A lithium-ion cell holds two flat-wound rolls side by side. This part is the positive electrode of the front one.

It is wound with these neighbours:
- an anode strip, 0.12 mm thick and 88 mm wide, which must face it everywhere and reach past it on all edges;
- two separator films, 0.012 mm thick and 91 mm wide.

The finished roll is 144 mm wide and may be 17.8 mm thick, round a 0.4 mm core gap.

An aluminium connector lies 3.1 mm above the separators' top edge. The electrode joins its underside over a length of 24 mm, centred 29 mm to the right of the roll's centre. The joint lies in front of that centre, where the connector reaches 7.6 mm forward. The roll is swung through a right angle after this joint is made, so the joint needs slack.

Targets: 33 Ah or more, 33 A continuous, low cost for each watt-hour, 3,000,000 a year.

Low cost for each watt-hour leads to lithium iron phosphate, coated on both sides of aluminium foil. The foil is 0.015 mm and each coat 0.075 mm, which holds about 2.6 mAh/cm².

With anode and separators, one turn adds 0.62 mm to the roll. 27 turns make it 17.5 mm thick; one more would pass 17.8 mm. They take about 7.5 m of strip: 7.5 m × 85 mm × 2 faces × 2.6 mAh/cm² = 33 Ah.

The 85 mm width leaves the anode 1.5 mm proud at each edge. The strip starts 10 mm after the anode's inner end and stops 10 mm short of its outer end. A first turn closed to a ring would lie 0.14 mm clear of the second and could not be wound from one strip, so the first turn is open and runs on into the second. It starts behind the core gap, 53.3 mm left of the roll's centre. The anode's designer is asked to start that strip on the same side, at the left bend, 63.3 mm from the centre.

Every turn has its own bare tab, 24 mm wide. The 27 tabs draw together into a pack 0.4 mm thick, which carries 33 A at 3.4 A/mm². It runs out and back in a loop 1.6 mm high, which gives the slack for swinging the roll.

CAD program (build123d, mm):

```python
"""Front cathode. The origin is at the roll's centre, level with the separators' bottom edge; the front is towards -Y."""

from build123d import *

HEIGHT = 102
FLOOR = 1
LID_T = 2
ROOM = 0.4
FLANGE_T = 1.5
BOSS_H = 0.3
FILM = 0.1
PAD_T = 0.5
TURNS, CORE, ROLL_L = 27, 0.4, 144
AL_FOIL, LFP_COAT, CATHODE_W = 0.015, 0.075, 85
CU_FOIL, GRAPHITE_COAT, ANODE_W = 0.01, 0.055, 88
SEPARATOR_T, SEPARATOR_W = 0.012, 91
OVERRUN = 10  # of the anode past each end of the cathode


class Strip:
    """One of the roll's strips: its sizes, its turns, and how far it stops short of the anode's ends."""

    def __init__(self, thick, width, foil, turns, short):
        self.thick, self.width, self.foil, self.turns, self.short = thick, width, foil, turns, short


SEPARATOR = Strip(SEPARATOR_T, SEPARATOR_W, None, range(TURNS + 3), 0)
ANODE = Strip(CU_FOIL + 2 * GRAPHITE_COAT, ANODE_W, CU_FOIL, range(1, TURNS + 2), 0)
CATHODE = Strip(AL_FOIL + 2 * LFP_COAT, CATHODE_W, AL_FOIL, range(1, TURNS + 1), OVERRUN)
LAYERS = [SEPARATOR, ANODE, SEPARATOR, CATHODE]  # from the inside out
ROLL_T = CORE + 2 * sum(strip.thick * len(strip.turns) for strip in LAYERS)
ROLL_FLAT = ROLL_L - ROLL_T
TAB_X, TAB_W, TAB_GATHER = 29, 24, 0.25  # the tabs draw together to a quarter of their spread
TAB_FOLD, TAB_LOOP = 8, 1.6  # reach and height of the tabs' slack loop
LOWER_T = 1.3
LINK_T = 1.2
SPACER_T = 0.5
Z_CAN = PAD_T + FILM
Z_TOP = Z_CAN + HEIGHT
Z_LID = Z_TOP - LID_T
Z_FLANGE = Z_LID - LOWER_T - BOSS_H
Z_LINK = Z_FLANGE - FLANGE_T - LINK_T
Z_WRAP = Z_CAN + FLOOR + SPACER_T
Z_ROLL = Z_WRAP + FILM


def depths(strip):
    """From the roll's middle to the inner face of each turn of an electrode."""
    layer = LAYERS.index(strip)
    return [CORE / 2 + sum(under.thick for k, under in enumerate(LAYERS) for n in under.turns if (n, k) < (turn, layer))
            for turn in strip.turns]


def spiral(strip):
    """All turns of an electrode, wound flat from one strip."""
    x, edges, ends = ROLL_FLAT / 2, [], []
    for face in (0, strip.thick):
        points = [Vector(u * x, v * (y + face)) for y in depths(strip) for u, v in ((-1, 1), (1, 1), (1, -1), (-1, -1))]
        points[0].X = points[-1].X = strip.short - x
        for n, (a, b) in enumerate(zip(points, points[1:])):
            edges.append(Edge.make_tangent_arc(a, (a.X, 0), b) if n % 2 else Edge.make_line(a, b))
        ends.append((points[0], points[-1]))
    return Face(Wire(edges + [Edge.make_line(*end) for end in zip(*ends)]))


strip = CATHODE
tab_x = TAB_X
side = -1

pack, low = len(strip.turns) * strip.foil, Z_LINK - Z_ROLL - TAB_LOOP
with BuildPart() as foil:
    with BuildSketch(Plane.XY.offset(SEPARATOR_W / 2)):
        add(spiral(strip))
    extrude(amount=strip.width / 2, both=True)
    with BuildSketch(Plane((tab_x, 0, 0), (0, side, 0), (side, 0, 0))):
        with Locations((0, low + TAB_LOOP / 2)):
            SlotOverall(2 * TAB_FOLD, TAB_LOOP)
            SlotOverall(2 * (TAB_FOLD - pack), TAB_LOOP - 2 * pack, mode=Mode.SUBTRACT)
        split(bisect_by=Plane.YZ)
        for depth in depths(strip):
            y = depth + strip.thick / 2
            with BuildLine():
                Polyline((y, strip.width), (y, SEPARATOR_W + ROOM), (y * TAB_GATHER, low + pack / 2))
                offset(amount=strip.foil, side=Side.LEFT, kind=Kind.INTERSECTION)
            make_face()
    extrude(amount=TAB_W / 2, both=True)

result = foil.part
```
